The last gear of a toy car's drive turns the rear axle shaft at a reduction of 3.4:1. It has to pass on 71 N mm at stall without slipping on the shaft. Along the shaft, x is measured from the car's middle. The 3 mm steel shaft has a 4.4 mm collar that ends at x = 11.8, followed by a knurled seat, 3.15 mm over its crests, up to x = 15.3. The gear comes on from the far end.

The driving pinion is acetal with ten teeth, module 0.5 and profile shift +0.4. It lies 11.0 mm from the shaft, with its teeth between x = 11.0 and 15.7. The housing leaves a radius of 9.2 mm and ends at x = 16.0. Grease is present, some dust may enter, and 100,000 cars are built a year.

Ten teeth at 3.4:1 call for 34 teeth, and module 0.5 then gives exactly the 11.0 mm between centres. The pinion's shift of +0.4 is balanced by −0.4 here. PA6 runs against the acetal pinion, since two different plastics wear less on each other than one on itself.

The teeth are 3.5 mm wide and carry 71/8.5 = 8.4 N at stall. Their tips reach 8.8 mm, which leaves 0.4 mm to the housing.

The bore is 3.06 mm. It slides freely over the 3.0 mm shaft, and the knurl's crests then bite 0.09 mm on the diameter. A hub 0.3 mm long meets the collar, which sets the gear's place when it is pressed on.

A solid disc would shrink unevenly. A ring-shaped recess 2.2 mm deep leaves a web of 1.3 mm, a hub wall of about 1.4 mm and a rim of about 1.6 mm under the teeth. All of it comes out of a mould without slides.

CAD program (CadQuery, mm):

```python
"""Axle gear. Its z is the x along the shaft, measured from the car's middle."""

import math
import cadquery as cq

GEAR_SEAT_D = 3.15
PRESS = 0.09  # a bore under the crests of its knurl
MODULE, PRESSURE_ANGLE, BACKLASH, SHIFT = 0.5, 20.0, 0.12, 0.4
AXLE_GEAR_Z = 34
AXLE_GEAR_X = (11.8, 12.1, 15.6)


def turned(points):
    """A section revolved: (r, z) about z."""
    return cq.Workplane("XZ").polyline(points).close().revolve(360, (0, 0), (0, 1))


def gear(teeth, start, stop, shift=0.0):
    """An involute gear, with a tooth on +x."""
    pitch, angle = MODULE * teeth / 2, math.radians(PRESSURE_ANGLE)
    base, tip, root = pitch * math.cos(angle), tip_r(teeth, shift), pitch - MODULE * (1.25 - shift)
    involute = lambda a: math.tan(a) - a
    thick = MODULE * (math.pi / 2 + 2 * shift * math.tan(angle)) - BACKLASH / 2
    half = lambda r: thick / (2 * pitch) + involute(angle) - involute(math.acos(min(base / r, 1)))
    polar = lambda r, a: (r * math.cos(a), r * math.sin(a))
    low, step = max(base, root), 2 * math.pi / teeth
    mid = (low + tip) / 2
    profile = cq.Workplane("XY", origin=(0, 0, start)).moveTo(*polar(root, -half(low)))
    for k in range(teeth):
        a = k * step
        if k > 0:
            profile = profile.lineTo(*polar(root, a - half(low)))
        if root < low:
            profile = profile.lineTo(*polar(low, a - half(low)))
        profile = (
            profile.threePointArc(polar(mid, a - half(mid)), polar(tip, a - half(tip)))
            .lineTo(*polar(tip, a + half(tip)))
            .threePointArc(polar(mid, a + half(mid)), polar(low, a + half(low)))
        )
        if root < low:
            profile = profile.lineTo(*polar(root, a + half(low)))
    return profile.close().extrude(stop - start)


def tip_r(teeth, shift=0.0):
    return MODULE * (teeth / 2 + 1 + shift)


def bore(d, start, stop):
    """A gear's bore, with a lead-in at both ends."""
    return turned([(0, start), (d / 2 + 0.2, start), (d / 2, start + 0.2), (d / 2, stop - 0.2), (d / 2 + 0.2, stop), (0, stop)])


hub, start, stop = AXLE_GEAR_X
result = (
    cq.Workplane("XY", origin=(0, 0, hub))
    .circle(6 / 2)
    .extrude(start - hub)
    .union(gear(AXLE_GEAR_Z, start, stop, -SHIFT))
    .cut(turned([(2.9, stop), (3.0, stop - 2.2), (6.0, stop - 2.2), (6.1, stop)]))  # cored web
    .cut(bore(GEAR_SEAT_D - PRESS, hub, stop))
)
```
